- End fitting of a cord's sheath on an arm brace. It takes the sheath's thrust and guides the cord out.
- Datum: cord axis; distances back from the cord's exit.
- Cord: braided, 2 mm, leaving at up to 50 degrees off the axis and sliding under load.
- Sheath: 8 mm outside, 5 inside. Low-friction liner within it: 4 outside, 3 inside.
- Split socket in a nylon bracket: room 13.9 mm across at the exit, to 1.2 back, then narrowing at 45 degrees; a collar of 7.2 bore from 3.2 to 8; a bore of 9.5 from 8 to 25.1; then 8.4 for the sheath.
- Load: up to 350 N in the cord, which the sheath returns as thrust toward the exit.
- 50 a year; dry indoors, some sweat.

A cord drawn over an edge at 50 degrees would soon fray, so the exit is a trumpet of 7 mm radius. Its curve turns through 70 degrees, 20 more than the cord needs, and opens to 12.2 mm inside a 13.5 mm rim. Brass turns cleanly and takes a polish, and at 50 a year turning needs no tooling.

Behind the rim the neck is 7 mm across, which leaves 0.85 mm of wall at its thinnest, from the neck's front corner square to the trumpet. The 9.5 mm body's shoulder rests on the bracket's collar: 350 N on a ring from 7.2 to 9.5 mm is about 12 MPa, light enough for nylon. Rim and body trap the collar between them, so the ferrule can't slip either way.

The sheath sits 15 mm deep in an 8.1 mm seat, with room for glue. A further 2 mm seat of 4.1 mm centres the liner on the 3 mm cord hole, so the cord meets no step.

The model, in FreeCAD:

```python
"""Ferrule."""

import math
import FreeCAD as App
import Part
from FreeCAD import Vector

FERRULE_D = 9.5
FERRULE_L = 17
NOSE_L = 8
FERRULE_BORE = 8.1
FERRULE_DEEP = 15
CORD_HOLE = 3
TRUMPET_R, TRUMPET_ANGLE = 7, 70  # at the arm, where it leaves up to about 50 degrees off the axis
TRUMPET_D, TRUMPET_RIM, FERRULE_NECK_D = 13.5, 1, 7
LINER_SEAT_D, LINER_SEAT_L = 4.1, 2  # centres the liner on the cord's hole

FERRULE_TOP = NOSE_L + FERRULE_L
TRUMPET_FOOT = TRUMPET_RIM + (TRUMPET_D - FERRULE_D) / 2  # its back is a cone of 45 degrees
TRUMPET_MOUTH, TRUMPET_THROAT = CORD_HOLE / 2 + TRUMPET_R * (1 - math.cos(math.radians(TRUMPET_ANGLE))), TRUMPET_R * math.sin(math.radians(TRUMPET_ANGLE))

neck, bore = FERRULE_NECK_D / 2, CORD_HOLE / 2
bore_floor = FERRULE_TOP - FERRULE_DEEP
seat_floor = bore_floor - LINER_SEAT_L

# half section (radius, z), from the throat up the inside and down the outside to the mouth
corners = [
    (bore, TRUMPET_THROAT),
    (bore, seat_floor),
    (LINER_SEAT_D / 2, seat_floor),
    (LINER_SEAT_D / 2, bore_floor),
    (FERRULE_BORE / 2, bore_floor),
    (FERRULE_BORE / 2, FERRULE_TOP),
    (FERRULE_D / 2, FERRULE_TOP),
    (FERRULE_D / 2, NOSE_L),
    (neck, NOSE_L),
    (neck, TRUMPET_FOOT),
    (FERRULE_D / 2, TRUMPET_FOOT),
    (TRUMPET_D / 2, TRUMPET_RIM),
    (TRUMPET_D / 2, 0),
    (TRUMPET_MOUTH, 0),
]
points = [Vector(r, 0, z) for r, z in corners]

# the trumpet's flare runs into the cord's hole without an edge
half = math.radians(TRUMPET_ANGLE / 2)
middle = Vector(bore + TRUMPET_R * (1 - math.cos(half)), 0, TRUMPET_THROAT - TRUMPET_R * math.sin(half))
flare = Part.Arc(points[-1], middle, points[0]).toShape()

profile = Part.Wire([flare] + Part.makePolygon(points).Edges)
result = Part.Face(profile).revolve(Vector(0, 0, 0), Vector(0, 0, 1), 360)
Part.show(result)
```
